- Joins an upright post of a track frame to a bolting plate on the hull. Three a side carry the machine, which has no sprung wheels.
- Datum: the track's middle plane, and the ground.
- Post's face 25 mm inward of the datum, at least 50 mm wide. Bolting plate's face 100 mm inward, 120 mm wide, from 195 to 272 mm up.
- Wheels turn below, up to 192 mm. A slack track may hang down to about 270 mm.
- Load: about 11 kN upward in the track's plane on the rear pair, when the loaded machine drops off a kerb. This is an estimate and could prove half as high again. Turning adds pushes along the track.
- Mud and water outside.
- 600 a year.

This is a stub cantilever, bent up and down by kerbs and fore and aft by turning. A square tube is equally strong both ways. A 50 × 50 mm section matches the post's width and leaves room above and below for welds, wheels and a sagging track.

At the bolting plate the moment is 11 kN × 100 mm = 1.1 kN m. With 4 mm walls the section has about 9,800 mm³, so 112 MPa. If the landing is half as hard again it reaches 168, right at a weld. S235 would then have only 1.4 in hand and S355 has 2.1, for a few cents more on 75 mm of tube.

Each piece is sawn square to 75 mm with no other work. Post and plate close both ends, so no water gets in, and it is coated with the frame.

CAD program (CadQuery, mm):

```python
"""Outrigger. z = 0 is its end at the bolting plate, 100 mm inward of the track's middle; z runs outward to the post, x up. Its axis lies 226 mm above the ground."""

import cadquery as cq

TRACK_X = 382
HULL_W = 540
HULL_X = HULL_W / 2
TUBE = (50, 50, 4)
FLANGE_T = 12
OUTRIGGER_L = TRACK_X - TUBE[0] / 2 - HULL_X - FLANGE_T


def tube_corner(section):
    return 1.5 * section[2]


section = TUBE
length = OUTRIGGER_L

wide, high, wall = section
outside = (
    cq.Workplane("XY")
    .rect(wide, high)
    .extrude(length)
    .edges("|Z")
    .fillet(tube_corner(section))
)
bore = (
    cq.Workplane("XY")
    .rect(wide - 2 * wall, high - 2 * wall)
    .extrude(length)
    .edges("|Z")
    .fillet(tube_corner(section) - wall)
)

result = outside.cut(bore)
```
